Two flat heat exchangers stand side by side in a gas cleaning cabinet. Three of their large steel walls need the same heat insulation: 120 pieces a year.

Datum is the middle of the wall, which is 719.6 square and reaches 300 °C at most. The insulation on the four narrow sides stands 50 off the casing, and its edges end flush with the wall. They must be covered too.

One gas duct leaves each wall, centred 275 from the middle in both directions. The wall may be a left or a right one, and the duct may be in any corner. The duct is 104 outside for the first 65 mm; then come parts of up to 126 diameter, already welded on when the insulation is fitted. The clamp there must stay free. Fibre rope, 13 square, is at hand to fill the gap round the duct.

Steel bands hold the insulation. The cabinet's outer skin may reach 60 °C.

One flat board has to fit three walls, with the duct in any corner. A square with its hole on the diagonal does that: it can be turned, or laid on either face.

- Ceramic fibre board stands 300 °C and keeps its shape under the bands. It is routed to outline, which needs no die at 120 a year.
- The side is 719.6 + 2 × 50 = 819.6, so the board covers the edges of the insulation on all four narrow sides.
- It is 50 thick. With a conductivity of about 0.07 W/m K, the loss is 0.07 × 240 / 0.05 = 336 W/m², or some 220 W a board, still to be tested. It also ends 15 mm short of the duct's first joint, so the clamp stays free.
- The hole is 130. It passes over the 126 parts already on the duct, and leaves 13 mm round the 104 tube, just what the rope fills.

The model, in CadQuery:

```python
"""Casing side board."""

import cadquery as cq

LAG_T = 50
LAG_HOLE = 130
CASING = 719.6
SIDE_PORT = 275

width = CASING + 2 * LAG_T

result = (
    cq.Workplane("XY")
    .rect(width, width)
    .moveTo(SIDE_PORT, SIDE_PORT)
    .circle(LAG_HOLE / 2)
    .extrude(LAG_T)
)
```
